An engine of 8.83 kN hangs from this beam while a roller, 28 mm across and 19 mm wide, runs along its lower edge and holds everything up; a test at 1.5 times the load must leave no set. Take x from the middle and z from the lower edge. Shackles with 11 mm pins and 13.5 mm jaws hang at z = 15, one at x = 170 and the other at -170, -135 or -105. Straps for a lead screw are fixed at x = ±197 by M10 bolts at z = 11 and 34, and must not shift far under thrust. The screw's nut sweeps down to z = 48, and a crank turns beyond x = 218. 10,000 a year.

The worst case is the roller midway between shackles 340 mm apart: 4,415 x 170 = 750 Nm. Height is worth most in bending, and the nut allows just under 48 mm, so I take a 45 x 12 mm flat. That gives 185 MPa, and 278 MPa in the test. Mild steel would yield, while bright drawn C45 holds 500 MPa. The 12 mm thickness leaves 1.5 mm in the shackle jaws.

At 420 mm the beam reaches 13 mm past the strap bolts and clears the crank. Shackle holes are 12 mm, for free swing on the 11 mm pins. Strap holes are only 10.5 mm, because these bolts locate the screw against its thrust.

The bar is sawn, drilled in a jig and powder coated. Its long edges have a 0.5 mm radius. The roller will wear the paint off its track.

CAD program (FreeCAD, mm):

```python
"""Beam."""

import FreeCAD as App
import Part
from FreeCAD import Vector

BEAM_L, BEAM_H, BEAM_T, BEAM_EDGE = 420, 45, 12, 0.5
SPAN = 340
SHACKLE_HOLES = (-SPAN / 2, -135, -105, SPAN / 2)
SHACKLE_HOLE_D, SHACKLE_Z = 12, 15
BOLT_ZS = (11, 34)
BOLT_HOLE_D = 10.5  # ISO 273 fine, in beam and straps: these bolts take the screw's thrust
STRAP_W = 26
STRAP_X = (BEAM_L - STRAP_W) / 2


def hole(x, z, d):
    return Part.makeCylinder(d / 2, 2 * BEAM_T, Vector(x, -BEAM_T, z), Vector(0, 1, 0))


holes = [hole(x, SHACKLE_Z, SHACKLE_HOLE_D) for x in SHACKLE_HOLES]
holes += [hole(x, z, BOLT_HOLE_D) for x in (-STRAP_X, STRAP_X) for z in BOLT_ZS]

beam = Part.makeBox(BEAM_L, BEAM_T, BEAM_H, Vector(-BEAM_L / 2, -BEAM_T / 2, 0))
long_edges = [e for e in beam.Edges if abs(e.tangentAt(e.FirstParameter).x) > 0.9]
result = beam.makeFillet(BEAM_EDGE, long_edges).cut(holes)

Part.show(result)
```
